The bell is the rotating top of a drone's outrunner motor. It joins the magnet ring, the shaft and the propeller hub, and should help to cool the windings.

Heights are measured down from the face that the hub sits on.

- Shaft: 19.05 mm press seat, with a 23 mm head that rests on that face.
- Hub: 48 mm across, held by four M4 screws at 31 x 18 mm.
- Magnet ring: 120 mm outside, 116 mm bore, top edge at 12 mm. From 17 mm down, magnets line the bore and narrow it to 112 mm.
- Fixed parts below: the bearing housing reaches up to 9.5 mm within 19 mm radius; the windings reach up to 13.5 mm between 42 and 55 mm radius.
- Loads: 330 N of thrust pulling up at the hub, 15 N m of torque, 3,200 rpm.
- Air enters from below, between the windings' supports.
- Outdoors, in spray mist. 800 a year.

Everything here must run true to one axis, so the bell is turned from 6061-T6 and milled afterwards. The magnet ring is pressed, with retaining compound, on a rim of 116.08 mm, up to a shoulder at 12 mm.

The vents sit above this rim and leave it unbroken, so the ring has an even seat all round. There are 18 of them, cut from outside with a keyseat cutter, with ribs about 3 mm wide between. Under the roof the ribs continue inward as vanes 5 mm high, which fling air out as the bell turns. They end 11 mm below the hub face and clear the windings by 2.5 mm.

The centre boss is 44 mm across and 8.5 mm deep. It holds the shaft's seat and the four M4 threads, and stops 1 mm short of the bearing housing. Thrust pulls the bell up against the shaft's head, so the press fit need not carry it. Between boss and vanes the roof is thinned from below to save mass.

The model, in CadQuery:

```python
"""Rotor bell. z points up, and the hub sits on the face at z = 74: a height in the brief is 74 - z."""

from math import asin, cos, degrees, radians, sin
import cadquery as cq


def polar(r, angle):
    return r * cos(radians(angle)), r * sin(radians(angle))


MOTOR_D = 120
RING_TOP = 62
RING_BORE = 116
RING_PRESS = 0.08
BELL_FOOT = 57.5
BELL_TOP = 74
VENTS, VENT_SILL, VENT_TOP, VENT_D, VENT_AT = 18, 63, 68, 19.5, 63.1
BELL_BOSS = 44
BELL_BOSS_Z = 65.5
BELL_ROOF = 69.7
BELL_BORE = 112
VANE = 3
VANE_FROM = 44
SHAFT_SEAT = 19
BELL_SKIN = [(RING_BORE / 2 - 0.3, BELL_FOOT), ((RING_BORE + RING_PRESS) / 2, BELL_FOOT + 0.4), ((RING_BORE + RING_PRESS) / 2, RING_TOP), (MOTOR_D / 2, RING_TOP), (MOTOR_D / 2, 69), (59, 70), (27, BELL_TOP)]
HUB_SCREWS = [(x, y) for x in (-15.5, 15.5) for y in (-9, 9)]
HUB_SCREW_D = 4


def sector(inner, outer, count, rib, r, start, end):
    """The gap between two of so many ribs, lying along x."""
    a_in = 180 / count - degrees(asin(rib / 2 / inner))
    a_out = 180 / count - degrees(asin(rib / 2 / outer))
    return (
        cq.Workplane("XY", origin=(0, 0, start))
        .moveTo(*polar(inner, -a_in))
        .lineTo(*polar(outer, -a_out))
        .threePointArc((outer, 0), polar(outer, a_out))
        .lineTo(*polar(inner, a_in))
        .threePointArc((inner, 0), polar(inner, -a_in))
        .close()
        .extrude(end - start)
        .edges("|Z")
        .fillet(r)
    )


BELL_INSIDE = [
    (SHAFT_SEAT / 2, BELL_TOP),
    (SHAFT_SEAT / 2, BELL_BOSS_Z),
    (BELL_BOSS / 2, BELL_BOSS_Z),
    (BELL_BOSS / 2, BELL_ROOF),
    (VANE_FROM, BELL_ROOF),
    (VANE_FROM, VENT_SILL),
    (BELL_BORE / 2, VENT_SILL),
    (BELL_BORE / 2, BELL_FOOT),
]

bell = cq.Workplane("XZ").polyline(BELL_SKIN + BELL_INSIDE).close().revolve(360, (0, 0, 0), (0, 1, 0))

# air is flung out between the vanes, over an unbroken rim
passage = sector(VANE_FROM - 7, BELL_BORE / 2 - 0.1, VENTS, VANE, 5, VENT_SILL, VENT_TOP)
vent = (
    cq.Workplane("XY", origin=(0, 0, VENT_SILL))
    .center(VENT_AT, 0)
    .circle(VENT_D / 2)
    .extrude(VENT_TOP - VENT_SILL)
)
airway = passage.union(vent).val()
airways = cq.Workplane("XY").polarArray(0, 0, 360, VENTS).eachpoint(lambda loc: airway.moved(loc))
bell = bell.cut(airways)

screw_holes = (
    cq.Workplane("XY", origin=(0, 0, BELL_BOSS_Z))
    .pushPoints(HUB_SCREWS)
    .circle(HUB_SCREW_D / 2)
    .extrude(BELL_TOP - BELL_BOSS_Z)
)

result = bell.cut(screw_holes)
```
